Carers steer a transfer machine by two bent handles of 25 mm steel tube, one each side. I need the piece that holds a handle's root in the column's 4 mm steel side plate, square to it. The root is filled with solid steel, so it can take threads.

From the plate's inner face, counting outward: a moving arm passes at -16 mm, the plate ends at +4, and the inside of a plastic cover is at +17.5. The cover's hole lets only the handle through. With the front cover off, there is access from the front, 17° below level.

The hand pushes or pulls with 200 N, 224 mm above the root's axis and up to about 100 mm outboard. The handle must not work loose or turn, and a dealer must be able to replace it. 1,000 a year.

The push twists the root by 200 N x 224 mm = 45 N m, so clamping friction alone is a poor bet. I use a sleeve with two M6 screws that enter from the front, thread into the root and draw it against the wall. At a radius of 12.5 mm they share 3.6 kN, or 1.8 kN each. The push reverses, so medium threadlocker keeps them from backing out; a dealer can still undo them with a key.

The sleeve is turned from steel tube, 34 mm outside, bored to 25.2 mm and 30 mm long. Set from -14 to +16 mm, it clears arm and cover. The screw holes are 6.6 mm, at -7 and +10 mm, one each side of the plate, so the heads miss it.

A flat is milled 15.8 mm from the axis. It seats the 10 mm heads and leaves 3.2 mm of wall. It also fits a matching flat in the plate's hole, so the screws face the right way when the sleeve is welded in. The weld stops short of the flat, because the outer head sits only 1 mm from the plate.

The part in CadQuery (millimetres):

```python
"""Handle socket. Two screws come in at +x and draw the handle against that wall.

z runs outward from the sleeve's inner end; the side plate's inner face is at z = 14. +x faces the front, 17° below level.
SOCKET_X and SOCKET_SCREWS_X count from the machine's middle, where the plate's inner face is at 92."""

import cadquery as cq

LEAD_IN = 0.5
CLEAR = {3: 3.4, 4: 4.5, 5: 5.5, 6: 6.6, 8: 9, 10: 11}
SOCKET_D = 34
SOCKET_BORE = 25.2
SOCKET_X = (78, 108)
SOCKET_SCREWS_X = (85, 102)
SOCKET_FLAT = 15.8  # from the axis: the screws' heads seat on it, and it clocks the socket in the side plate


def ring(outside, inside, length, lead_in=0):
    """A sleeve from z = 0, with a lead-in at both mouths."""
    sleeve = cq.Workplane("XY").circle(outside / 2).circle(inside / 2).extrude(length)
    if lead_in:
        sleeve = sleeve.edges(cq.selectors.RadiusNthSelector(0)).chamfer(lead_in)
    return sleeve


SOCKET_SCREWS = [x - SOCKET_X[0] for x in SOCKET_SCREWS_X]

length = SOCKET_X[1] - SOCKET_X[0]
flat = (
    cq.Workplane("XY")
    .box(SOCKET_D, SOCKET_D, length, centered=(False, True, False))
    .translate((SOCKET_FLAT, 0, 0))
)
screws = (
    cq.Workplane("YZ")
    .pushPoints([(0, z) for z in SOCKET_SCREWS])
    .circle(CLEAR[6] / 2)
    .extrude(SOCKET_D)
)

result = ring(SOCKET_D, SOCKET_BORE, length, LEAD_IN).cut(flat).cut(screws)
```
